A heated head moves 4.7 up and down at every seal. Its heater and sensor leads need a fixed point on the head, so they don't flex where they leave the hot block.

- Datum: middle of the slide's top face, 44 long and 7 wide. Two M3 threads lie on its centre line, 14 to either side. An insulating sheet of 2 covers the slide.
- The heater's leads leave the block's end 22 along from the middle, 14.3 towards the tape and 16.5 below the datum.
- A clamp piece, 15.5 × 8 and 5.5 thick, grips the leads' braid of 4.2 against a flat face. The braid lies 7 from the clamp's single M3 screw.
- The cover tape comes down 21 from the centre line; stay clear of it. Its guide begins 38 along from the middle, at the end where the leads leave.
- Each machine has two heads, turned by 180° to each other, but the leads leave both to the right.
- Surroundings: a block at 200 °C below. 240 a year.

The leads leave one head at one end and the other head at the opposite end, so a left and a right arm would be needed. A part that is the same from both faces avoids that: plain 3.4 mm through holes, no counterbores, and the clamp's thread at mid-thickness. Turned over, it fits the other head.

It is milled from 6061-T6 bar, 6 mm thick, which leaves 1.5 mm on either side of the M3 thread. The long leg is 7 mm wide, as the slide beneath it. A short leg runs 14.8 mm towards the tape and ends 18.3 mm from the centre line, clear of the cover tape.

The clamp's face lies 32 mm from the middle, 10 mm beyond the block's end, so the leads have room to turn upwards. With the clamp piece on it the arm reaches 37.5 mm, which leaves 0.5 mm to the cover tape's guide, so it can't be longer. Its thread is 7.3 mm from the centre line, which puts the braid at 14.3 mm, in line with the heater.

CAD program (build123d, mm):

```python
"""Lead arm. Lies on the insulator and carries the leads' clamp; turned over, it fits the other head. x = 0 is the slide's middle,
y = 0 lies 21.3 from the slide's centre line, towards the tape, and z = 0 is the arm's mid-thickness, 5 above the slide"""

from build123d import *

RIGHT = (1, 0, 0)
LEFT = (-1, 0, 0)
BACK = (0, 1, 0)
UP = (0, 0, 1)
DOWN = (0, 0, -1)
CLEAR = {3: 3.4, 4: 4.5, 5: 5.5, 6: 6.6}  # ISO 273 clearance holes
SEAM_W = 0.4
SHOE_T = 3
HEAT_BLOCK_T = 11
HEAT_GAP = 4
SLIDE_T = 7
HEAT_BLOCK_Y = SHOE_T - SEAM_W / 2
HEAT_BLOCK_BACK = HEAT_BLOCK_Y + HEAT_BLOCK_T
SLIDE_Y = HEAT_BLOCK_BACK + HEAT_GAP
SLIDE_MID, CARRIER_Y = SLIDE_Y + SLIDE_T / 2, SLIDE_Y + SLIDE_T
STACK_ROOM = 50  # half of it is the short leg's distance from the middle
HEATER_AT = (7, 15)
LEAD_CLAMP_X = (-11, 4.5)
LEAD_GROOVE = (-7, 4.2, 4.2)  # from the clamp's screw, width, depth
LEAD_ARM_X = 32
LEAD_ARM_Y = HEATER_AT[0] - LEAD_GROOVE[0]
LEAD_ARM_T = 6
LEAD_ARM_HOLES = 28


def about(size, middle=0):
    return middle - size / 2, middle + size / 2


def at(point, way=UP):
    """A place whose z points along way; its x stays along x where it can."""
    return Location(Plane(origin=point, x_dir=BACK if abs(way[0]) > 0.9 else RIGHT, z_dir=way))


def boss(d, points, way, length, mode=Mode.ADD):
    with Locations(*[at(p, way) for p in points]):
        Cylinder(d / 2, length, align=(Align.CENTER, Align.CENTER, Align.MIN), mode=mode)


def drill(d, points, way, depth):
    """Plain holes; a tapped hole is drawn at its thread's diameter."""
    boss(d, points, way, depth, Mode.SUBTRACT)


def outline(points, radii=()):
    """A polygon whose corners are rounded by the radii, taken in the points' order."""
    with BuildSketch() as sketch:
        with BuildLine():
            Polyline(*points, close=True)
        make_face()
        for point, radius in zip(points, radii):
            if radius:
                fillet(sketch.vertices().sort_by_distance(Vector(point))[0], radius)
    return sketch.sketch


def prism(sketch, axis, span, mode=Mode.ADD):
    """Extrudes a sketch over a span of one axis: along x it is drawn in (y, z), along y in (x, z), along z in (x, y)."""
    plane, way = {"x": (Plane.YZ, RIGHT), "y": (Plane.XZ, BACK), "z": (Plane.XY, UP)}[axis]
    extrude(Pos(Vector(way) * min(span)) * (plane * sketch), abs(span[1] - span[0]), dir=way, mode=mode)


inner, front, tip, tail = STACK_ROOM / 2, SLIDE_Y, LEAD_ARM_Y + LEAD_CLAMP_X[0], -LEAD_ARM_HOLES / 2 - 4
with BuildPart() as piece:
    prism(outline([(inner, front), (inner, tip), (LEAD_ARM_X, tip), (LEAD_ARM_X, CARRIER_Y), (tail, CARRIER_Y), (tail, front)], [1.6, 1, 0, 3, 1, 1]), "z", about(LEAD_ARM_T))
    drill(CLEAR[3], [(x, SLIDE_MID, LEAD_ARM_T / 2) for x in about(LEAD_ARM_HOLES)], DOWN, LEAD_ARM_T)
    drill(3, [(LEAD_ARM_X, LEAD_ARM_Y, 0)], LEFT, LEAD_ARM_X - inner)

result = piece.part
```
